- Lies between 13 setting cams and the foot of a 3100 mm folding rail. The cams push it up more in some places than in others, to bend the rail's line.
- Datum: the upright seat on the beam, behind strip and rail, and the top of the cams at mid setting.
- Cams: hardened, 36 mm in diameter, 10 mm wide from the seat, 250 mm apart, moving 1.5 mm up or down.
- Rail: 12 mm thick, its foot 15 mm above the cams.
- Nothing may stand out in front of the rail.
- Held from behind by M5 screws, through 8.5 mm holes at ±375, ±875 and ±1375 mm, 7.5 mm above the cams.
- Load: 12 kN at each cam.
- 60 a year.

A plain bar does this job: 12 x 15 x 3100 mm, as thick as the rail so that it ends flush in front. At 15 mm high it fills the gap and is still slender enough over 3 m to follow the cams' small steps.

Contact settles the material. 12 kN on a 10 mm wide cam of 18 mm radius gives 0.418 x √(1200 x 206 000/18), about 1550 MPa. Soft steel would dent, so I take C45 and induction harden the underside to 52 HRC. Both edges are ground afterwards, because any waviness would show in the fold.

Six M5 threads enter the rear face at mid height, 7.5 mm deep, so they don't break through the front. They lie midway between cams, away from the contact lines. The screws only hold the strip against its seat.

CAD program (CadQuery, mm):

```python
"""Crowning strip."""

import cadquery as cq

PITCH = {3: 0.5, 4: 0.7, 5: 0.8, 6: 1, 8: 1.25, 10: 1.5, 12: 1.75, 16: 2, 20: 2.5, 22: 1.5, 24: 2, 42: 2, 48: 2, 50: 1.5}
WORK_HALF = 1550
RAIL_T = 12
RAIL_FOOT = 855
CROWN_FOOT = 840
CROWN_SCREW_X = (-1375, -875, -375, 375, 875, 1375)
CROWN_SCREW_Z = (CROWN_FOOT + RAIL_FOOT) / 2


def tapped(body, points, d, depth):
    """Blind threads, the core hole two pitches deeper."""
    return (
        body
        .pushPoints(points).circle(d / 2).cutBlind(depth)
        .pushPoints(points).circle(round(d - PITCH[d], 1) / 2).cutBlind(depth + 2 * PITCH[d])
    )


strip = cq.Workplane("XZ").box(
    2 * WORK_HALF, RAIL_FOOT - CROWN_FOOT, RAIL_T, centered=(True, False, False)
)
result = tapped(strip, [(x, CROWN_SCREW_Z - CROWN_FOOT) for x in CROWN_SCREW_X], 5, 7.5)
```
